This ring joins the soft foot pad of a suction pool cleaner to the frame above, and holds steel ballast low round the water inlet. Heights are from the floor: the frame's ASA plate has its underside at 34 mm, with a centring cone below it that narrows from 87 to 84 mm over 1.2 mm, a water mouth that reaches 53 mm from the centre, and a socket 55 mm across that leans at 45° and hangs down to 20 mm, its side 29 mm from the centre at a height of 26 mm and 36 mm at 32.8 mm; the pad has a bore of 96.4 mm up to 16.5 mm, 89.6 mm above that, with two keyways, front and rear, 4.4 mm wide and reaching 47.7 mm from the centre, and a 116.4 mm recess from 30.6 mm up; the ballast is two half hoops of 12 × 8 mm bar, 84 mm outside, shut in from below by a 2 mm ring. It must leave a 60 mm way for water, keep the pad from turning, stand chlorinated water and take 100 N of downward pull from the pad; 50,000 are needed a year.

ASA stands pool water and welds to the frame's ASA, and at this volume it is injection moulded.

The pad is soft, so it can be stretched on. A lip 96 mm across stands 3 mm proud of a 90 mm neck. It slopes below, to let the pad ride up, and is flat on top, to keep it there. Two keys, 4 mm wide, stop the pad from turning.

The ballast lies in a pocket open from below, with 0.4 mm of play a side. A ledge over it keeps the hoops down when the cleaner is upside down. Inside the pocket, a 62.8 mm bore widens upward as a funnel.

The 116 mm brim carries a weld ridge 112 mm across, outside the frame's water mouth, so one closed ring both seals and holds. With a ridge 0.7 mm wide, 100 N over π · 112 · 0.7 = 246 mm² is 0.4 MPa.

Two jaws form the neck between lip and brim.

CAD program (CadQuery, mm):

```python
"""Foot flange. Welded by its brim under the frame's plate. It encases the ballast, and the foot pad is stretched over its lip"""

import cadquery as cq

DIRECTOR_H, DIRECTOR_W = 0.4, 0.7  # the ridge that an ultrasonic weld melts away; pieces are drawn standing on it
PAD_H = 34
PILOT_D, PILOT_H, PILOT_SLOPE = 84, 1.2, 1.5  # the cone under the plate that centres the foot flange
NECK_D, NECK_Z = 90, 11
LIP_D, LIP_H = 96, 5.5
KEY_W, KEY_H = 4, 2.5
BRIM_D, BRIM_T, BRIM_WELD_D = 116, 3, 112  # the weld runs round the outside of the frame's water mouth
BALLAST_D = 84
BALLAST_WALL = 8
BALLAST_H = 12
BALLAST_PLAY, CASE_WALL, LID_T = 0.4, 2.2, 2
BRIM_Z = PAD_H - DIRECTOR_H - BRIM_T
LID_Z = NECK_Z + LID_T
FOOT_BORE = BALLAST_D - 2 * (BALLAST_WALL + BALLAST_PLAY + CASE_WALL)


def turned(*points):
    """A half section (r, z) revolved about Z."""
    return cq.Workplane("XZ").polyline(points).close().revolve(360, (0, 0, 0), (0, 1, 0))


def director(r, z):
    """The ridge (r, z) for an ultrasonic weld, on a face that looks up, from outside inward."""
    return [(r + DIRECTOR_W / 2, z), (r + 0.1, z + DIRECTOR_H), (r - 0.1, z + DIRECTOR_H), (r - DIRECTOR_W / 2, z)]


neck, lip, brim, bore, pilot = NECK_D / 2, LIP_D / 2, BRIM_D / 2, FOOT_BORE / 2, PILOT_D / 2
step, top, ledge = NECK_Z + LIP_H, BRIM_Z + BRIM_T, LID_Z + BALLAST_PLAY + BALLAST_H
inner, outer, roof = bore + CASE_WALL, BALLAST_D / 2 + BALLAST_PLAY, top - PILOT_H - CASE_WALL

# Neck, lip and brim; the funnel in its top clears the frame's socket
body = turned((bore - 0.15, LID_Z), (neck - 0.1, LID_Z), (neck, NECK_Z), (lip - 2, NECK_Z), (lip, step - 1.2), (lip, step - 0.15), (neck + 0.1, step), (neck - 0.1, BRIM_Z - 0.1),
              (brim, BRIM_Z + 0.2), (brim, top), *director(BRIM_WELD_D / 2, top), (pilot + PILOT_SLOPE, top), (pilot, top - PILOT_H), (bore + top - PILOT_H - ledge - 0.6, top - PILOT_H), (bore, ledge + 0.6))
# The ballast's pocket, with a ledge over it to hold it down
pocket = turned((inner - 0.15, LID_Z), (outer + 0.1, LID_Z), (outer - 0.1, ledge), (outer - 1.6, ledge), (outer - 1.7, roof), (inner + roof - ledge, roof), (inner, ledge))
# keys for the pad, from the lip to the brim
keys = (
    cq.Workplane("XY", origin=(0, 0, step - 1))
    .rarray(2 * (neck + KEY_H / 2 - 0.5), 1, 2, 1)
    .rect(KEY_H + 1, KEY_W)
    .extrude(BRIM_Z + 2 - step)
)

result = body.cut(pocket).union(keys)
```
